Two M8 tie rods run the full height of a wheelchair's lifting column and hold its foot plate, profile and top collar together. Design what closes each rod at the top. It stays in plain view of the child, just under the tray.

From the collar's flat top as datum, the rod stands 12 mm proud through a 9 mm hole, in the middle of a 50 mm square face. A post rises beside that face, 45 mm from the rod's axis, and with the pad behind it bars about 80 degrees of the way round the rod. The next part above tilts, and comes down to 67 mm. An actuator standing on the foot plate pushes down on it with up to 1,500 N, shared by both rods. It must be possible to tighten and undo the part in service, from the side, without a hexagon on show. Indoor use, with hands and spilt drinks. We need 300 a year.

Each rod carries 750 N, so this is a nut that has to look like a cap. I turn it from 6061 bar and anodise it against hands and juice.

The thread is blind, so the rod's end stays hidden. It is 14 mm deep for 12 mm of rod, which leaves 2 mm before the rod runs out of full thread. Over those 12 mm the load is 750 / (π x 8 x 12) = 2.5 MPa on the thread's cylinder. The rod has to be tightened beyond 750 N, or the stack opens. Even at 10,000 N it is 33 MPa, against about 200 MPa that 6061-T6 bears in shear, so aluminium is enough.

The body is 40 mm across and sits inside the 50 mm face. It widens to 44 mm near the top, and the whole cap is 22 mm high. In place of a hexagon there are two 4 mm holes in the side, 6 mm deep and 180 degrees apart, for a pin spanner that comes in from the side.

The thread decides which way these holes face once the cap is tight, and the post bars the spanner's handle over about 80 degrees. With holes only 25 degrees apart, a change to the other would gain just those 25, and the handle could still be barred. From opposite sides, one of them always leaves the handle room to swing, by at least 180 - 80 = 100 degrees.

The part in FreeCAD (millimetres):

```python
"""Lobe cap. The nut of a tie rod, turned by a pin spanner."""

import math
import FreeCAD as App
import Part
from FreeCAD import Vector

PITCH = {3: 0.5, 4: 0.7, 5: 0.8, 6: 1, 8: 1.25, 10: 1.5, 12: 1.75, 16: 1, 17: 1}
LOBE_CAP_H = 22
TIE_ROD_D = 8


def sin(angle):
    return math.sin(math.radians(angle))


def cos(angle):
    return math.cos(math.radians(angle))


Z = Vector(0, 0, 1)


def turned(points):
    """Revolves a half section (radius, z) about z."""
    corners = [Vector(r, 0, z) for r, z in points]
    face = Part.Face(Part.makePolygon(corners + corners[:1]))
    return face.revolve(Vector(0, 0, 0), Z, 360)


def holes(shape, places, way, d, depth):
    return shape.cut([Part.makeCylinder(d / 2, depth, Vector(*p), Vector(*way)) for p in places])


def blind_threads(shape, places, way, d, depth):
    shape = holes(shape, places, way, d, depth)
    return holes(shape, places, way, round(d - PITCH[d], 1), depth + 2.5 * PITCH[d])


p = turned([(0, 0), (19.5, 0), (20, 0.5), (20, LOBE_CAP_H - 6), (22, LOBE_CAP_H - 4), (22, LOBE_CAP_H - 1), (21, LOBE_CAP_H), (0, LOBE_CAP_H)])
p = blind_threads(p, [(0, 0, 0)], Z, TIE_ROD_D, 14)
for a in (15, 195):  # opposite each other, as the post bars 80 degrees of the spanner's swing
    # 6 deep, begun 1 outside the wall
    p = holes(p, [(21 * cos(a), 21 * sin(a), 7)], (-cos(a), -sin(a), 0), 4, 6 + 1)

result = p.removeSplitter()
Part.show(result)
```
